A toy robot has three identical reduction trains, each with three intermediate gears in series. One piece must serve all nine places, 900,000 a year.

Heights are from the motor's mounting face.
- It turns on a fixed 2 mm steel pin, between thrust faces 6.0 apart that start at 2.1, 4.6 or 7.1.
- Each of the three turns 3.2 times slower than the gear that drives it, at 10.5 mm centres.
- The first is driven by a motor pinion of 10 teeth, module 0.5, profile shift +0.3, at 1.8 to 5.8.
- The last drives a gear of 36 teeth, shift −0.3, at 9.8 to 12.8, at 11.5 mm centres.
- Successive gears sit 2.5 apart in height and overlap in plan.
- Worst tooth force, at the last mesh: 27 N. Highest speed under the motor's drive: about 2,700 rpm.
- Light grease, indoor use.

The centres and mating gears fix a large gear of 32 teeth and a small one of 10, both of module 0.5. I mould both in one piece of acetal, which runs on the steel pin without a bush; the bore is 2.2 mm.

Ten teeth would be badly undercut, so the small gear has a shift of +0.3 and the large one −0.3, which leaves the centres unchanged. The teeth are 0.05 mm thin for backlash.

The large gear is 2 mm wide. With a 2.5 mm step between gears, that leaves 0.5 mm where one passes the next. The small gear stands 3.6 mm beyond it, enough to cover the 3 mm face of the last gear, where the force is highest. The overall length of 5.6 mm leaves 0.4 mm of end play. That can narrow the gap between two large gears from 0.5 to 0.1 mm, and one that tilts in its loose bore can then brush the next. Spur teeth give no end thrust, but the forces on the large and the small gear act about 3 mm apart in height, and that can tilt the gear. With 27 N at the last mesh the large gear takes 27 × 2.5 / 8 = 8.4 N, so the tilting moment is at most 25 N mm. Near the rim that presses the gears together with a few newtons, which costs some drag and wear but won't stop greased acetal.

The pin gate sits on the large gear's flat face, in a well 2 mm across and 0.5 deep, so its stub can't rub on a neighbour.

The model, in CadQuery:

```python
"""Compound gear, drawn in u, v and w, which are x, y and z.

w runs along the mould's pull and away from the motor, from the large gear's gated face.
In mid-play that face lies 2.3, 4.8 or 7.3 from the motor's face.
"""

import math
import cadquery as cq

DRAFT = 0.6
FIT = 0.1  # by which the gate well's cutter starts outside the face
RUN = 0.2  # on the diameter of a running fit
GATE_WELL, GATE_SUNK = 2, 0.5  # keeps a pin gate's vestige under a face that runs past another piece
FINE = 0.5
PINION_TEETH = 10
WHEEL_TEETH = 32
SHIFT = 0.3
FACE = 2
COMPOUND = 5.6
PIN_D = 2
COMPOUND_GATE = (4, 0)


def polar(r, angle):
    return r * math.cos(math.radians(angle)), r * math.sin(math.radians(angle))


def taper(length):
    return abs(length) * math.tan(math.radians(DRAFT))


def teeth(module, count, shift=0.0):
    """Involute spur teeth of 20 degrees, one of them on +u, each a tenth of the module thin."""
    pressure, pitch = math.radians(20), module * count / 2
    base, tip, root = pitch * math.cos(pressure), pitch + module * (1 + shift - 0.15 * (shift > 0)), pitch - module * (1.25 - shift)
    involute = lambda angle: math.tan(angle) - angle
    half = lambda r: math.degrees((math.pi / 2 + 2 * shift * math.tan(pressure) - 0.1) / count + involute(pressure) - involute(math.acos(base / r)))
    middle = 0.55 * base + 0.45 * tip
    profile = cq.Workplane("XY").moveTo(*polar(root, -half(base)))
    for at in (360 * k / count for k in range(count)):
        profile = (
            profile.lineTo(*polar(base, at - half(base)))
            .threePointArc(polar(middle, at - half(middle)), polar(tip, at - half(tip)))
            .lineTo(*polar(tip, at + half(tip)))
            .threePointArc(polar(middle, at + half(middle)), polar(base, at + half(base)))
            .lineTo(*polar(root, at + half(base)))
            .lineTo(*polar(root, at + 360 / count - half(base)))
        )
    return profile.close()


bore = (
    cq.Workplane("XZ")
    .polyline([(0, 0), (PIN_D / 2 + 0.4, 0), ((PIN_D + RUN) / 2, 0.3), ((PIN_D + RUN) / 2, COMPOUND), (0, COMPOUND)])
    .close()
    .revolve(360, (0, 0), (0, 1))
)
gate_well = cq.Solid.makeCone(
    GATE_WELL / 2 + taper(GATE_SUNK + FIT), GATE_WELL / 2, GATE_SUNK + FIT, cq.Vector(*COMPOUND_GATE, -FIT)
)

result = (
    teeth(FINE, WHEEL_TEETH, -SHIFT)
    .extrude(FACE)
    .union(teeth(FINE, PINION_TEETH, SHIFT).extrude(COMPOUND))
    .cut(bore)
    .cut(cq.Workplane(obj=gate_well))
)
```
